Please design the body of a DN50 butterfly valve; we need 2,000 a year. The pipe bolts clamp it between two PN16 flanges, 165 mm across and 43 mm apart, with four M16 bolts on a 125 mm circle at 45° to the upright stem. It holds water at up to 16 bar and 110 °C, from either side.

Heights are from the pipe's centre line. A rubber seat grips the body from inside: its channel is 62 mm across and 35 mm wide, its lips 76 mm across. The 12 mm stem runs in two bushes, 14 mm outside and 15 mm long, whose inner ends lie 32.5 mm above and below. A third, 16 mm outside and 15 mm long, ends at 125 mm, over a 2.5 mm O-ring. A gearbox sits at 128 mm on an ISO 5211 F05 joint: 35 mm spigot, 2.5 mm high, and four M6 bolts on 50 mm, put in from below. It brings 45 Nm.

The pipe bolts do the clamping, so the body is a thin ring, 88 mm outside, with four slotted ears 5 mm thick. The slots are 20 mm wide, 2 mm clear on each side of an M16 bolt. Ring, ears, neck and flange in one piece suit an investment casting in 304 stainless, machined at the fits, faces and holes.

A 35 mm wide rib inside the ring fills the seat's channel, so flow can't push the seat out. The ring's wall is thinnest outside the lips, at 5.8 mm: 1.6 × 38.2 / 5.8 = 10.5 MPa.

The neck lifts the top flange's underside to 120 mm. That is 37.5 mm above the pipe flanges' rims, which leaves room to put the M6 bolts in from below.

The stem bore is 16 mm, then 14.5, then 14, so the middle bush drops freely to its seat. It ends blind, with 18.5 mm of metal below, and needs no seal at the foot.

The model, in CadQuery:

```python
"""Valve body."""

import math
import cadquery as cq

PIPE_Z = 66
VALVE_TOP_Z = 194
F05 = 50
F05_SPIGOT = 35
CAST_FILLET = 1.5
LEAD_IN, LEAD_SLOPE = 0.7, 30  # at each bore that an O-ring enters
FACE_TO_FACE, RING_R = 43, 44
RIB_R, LIP_R, LIP_DEPTH = 31, 38, 4  # the rib that the seat grips
EAR_AT, EAR_W, EAR_T = 63.5, 30, 5
EAR_SLOT, EAR_SLOT_W = (55, 63.5), 20  # clears M16 bolts on 125
WEB_X, WEB_Z, NECK_RIB = 36, 53, 14.5
NECK = [(7, 13), (12.5, 4.5)]  # a quarter of its section
NECK_TOP, FLANGE_D, FLANGE_T = VALVE_TOP_Z - PIPE_Z, 72, 8
LABEL_W, LABEL_Z = 26, 91
FRAME_H, FRAME_T, FRAME_W, FRAME_L = 1.5, 2.5, 22, 31  # raised frame for a tag on each side of the ring
BUSH_D, BUSH_L, LOWER_BUSH_Z = 14, 15, -47.5  # stem bushes

# diameter and depth of each bore
FLANGE_RECESS = (F05_SPIGOT + 0.1, 3)  # ISO 5211 F05
GLAND_Z = NECK_TOP - FLANGE_RECESS[1]
STEM_GLAND = (16, BUSH_L + 3.5)  # the top bush, pressed flush, and the O-ring under it
STEM_RELIEF = (BUSH_D + 0.5, GLAND_Z + LOWER_BUSH_Z)  # the middle bush drops through it to its seat
STEM_BORE = (BUSH_D, GLAND_Z - LOWER_BUSH_Z)  # the lowest bush stands on its floor
FLANGE_HOLES = (7, FLANGE_T)  # ISO 5211 F05


def across(width):
    """A workplane on the +y side of a feature of this width, facing -y."""
    return cq.Workplane("XZ", origin=(0, width / 2, 0))


def bore(z, d, depth):
    return cq.Workplane("XY", origin=(0, 0, z)).circle(d / 2).extrude(-depth)


def blend(piece, radius, where):
    """Rounds the edges that lie wholly where the test holds."""
    return (
        piece.edges()
        .filter(lambda edge: all(where(edge.positionAt(t)) for t in (0, 0.5, 1)))
        .fillet(radius)
    )


def near(a, b):
    return abs(a - b) < 0.01


half, flange = FACE_TO_FACE / 2, NECK_TOP - FLANGE_T

# web with four ears
neck_rib = cq.Workplane("XY", origin=(0, 0, (flange - PIPE_Z) / 2)).box(
    2 * NECK_RIB, 2 * EAR_T, flange + PIPE_Z
)
ears = (
    across(2 * EAR_T)
    .polarArray(EAR_AT - EAR_W / 2, 45, 360, 4)
    .slot2D(2 * EAR_W, EAR_W)
    .extrude(2 * EAR_T)
)
ear_slots = (
    across(2 * EAR_T)
    .polarArray(sum(EAR_SLOT) / 2, 45, 360, 4)
    .slot2D(EAR_SLOT[1] - EAR_SLOT[0] + EAR_SLOT_W, EAR_SLOT_W)
    .extrude(2 * EAR_T)
)
web = (
    cq.Workplane("XY")
    .box(2 * WEB_X, 2 * EAR_T, 2 * WEB_Z)
    .union(neck_rib)
    .union(ears)
    .edges("|Y")
    .filter(lambda edge: near(abs(edge.Center().z), WEB_Z))
    .fillet(7)
    .cut(ear_slots)
)

# thins the web, and blends it into the ring
thinning = (
    cq.Workplane("XY")
    .moveTo(RING_R - 0.2, EAR_T)
    .lineTo(RING_R - 0.2, EAR_T / 2 + 2)
    .tangentArcPoint((RING_R - 0.2 + 2, EAR_T / 2), relative=False)
    .lineTo(2 * NECK_TOP, EAR_T / 2)
    .lineTo(2 * NECK_TOP, EAR_T)
    .close()
    .revolve(360, (0, 0, 0), (0, 1, 0))
)
web = web.cut(thinning).cut(thinning.mirror("XZ"))

# neck, label block and flange
side = NECK + [(x, -y) for x, y in NECK[::-1]]
neck = (
    cq.Workplane("XY", origin=(0, 0, -PIPE_Z))
    .polyline([(s * x, s * y) for s in (1, -1) for x, y in side])
    .close()
    .extrude(flange + PIPE_Z)
    .edges("|Z")
    .fillet(CAST_FILLET)
)
label = cq.Workplane("XY", origin=(0, 0, LABEL_Z)).box(LABEL_W, LABEL_W, LABEL_W)
top_flange = cq.Workplane("XY", origin=(0, 0, flange)).circle(FLANGE_D / 2).extrude(FLANGE_T)

# ring with the tag frames
frame_w = FRAME_W + 2 * FRAME_T
frame = (
    across(frame_w)
    .circle(RING_R + FRAME_H)
    .extrude(frame_w)
    .intersect(cq.Workplane("XY").box(3 * RING_R, frame_w, FRAME_L + 2 * FRAME_T))
)
ring = across(FACE_TO_FACE).circle(RING_R).extrude(FACE_TO_FACE)

body = (
    web.union(neck)
    .union(label)
    .union(top_flange)
    .union(frame)
    .cut(cq.Workplane("XY").box(3 * RING_R, FRAME_W, FRAME_L))
    .union(ring)
)
body = blend(body, CAST_FILLET, lambda p: near(p.z, flange) and math.hypot(p.x, p.y) < LABEL_W)
body = blend(
    body,
    CAST_FILLET,
    lambda p: near(math.hypot(p.x, p.z), RING_R)
    and abs(p.x) < NECK_RIB
    and 4.4 < abs(p.y) < LABEL_W / 2 + 1,
)

# seat
lip = LIP_R + 0.2
seat = (
    cq.Workplane("XY")
    .polyline(
        [
            (0, -half),
            (lip, -half),
            (lip, LIP_DEPTH - half),
            (RIB_R, LIP_DEPTH - half),
            (RIB_R, half - LIP_DEPTH),
            (lip, half - LIP_DEPTH),
            (lip, half),
            (0, half),
        ]
    )
    .close()
    .revolve(360, (0, 0, 0), (0, 1, 0))
)
body = body.cut(seat)

# stem bores and flange holes
hole_d, hole_depth = FLANGE_HOLES
flange_holes = (
    cq.Workplane("XY", origin=(0, 0, NECK_TOP))
    .polarArray(F05 / 2, 45, 360, 4)
    .circle(hole_d / 2)
    .extrude(-hole_depth)
)
lead_in = cq.Solid.makeCone(
    STEM_GLAND[0] / 2 + LEAD_IN,
    STEM_GLAND[0] / 2,
    LEAD_IN / math.tan(math.radians(LEAD_SLOPE)),
    cq.Vector(0, 0, GLAND_Z),
    cq.Vector(0, 0, -1),
)
result = (
    body.cut(bore(NECK_TOP, *FLANGE_RECESS))
    .cut(bore(GLAND_Z, *STEM_GLAND))
    .cut(bore(GLAND_Z, *STEM_RELIEF))
    .cut(bore(GLAND_Z, *STEM_BORE))
    .cut(flange_holes)
    .cut(cq.Workplane(obj=lead_in))
)
```
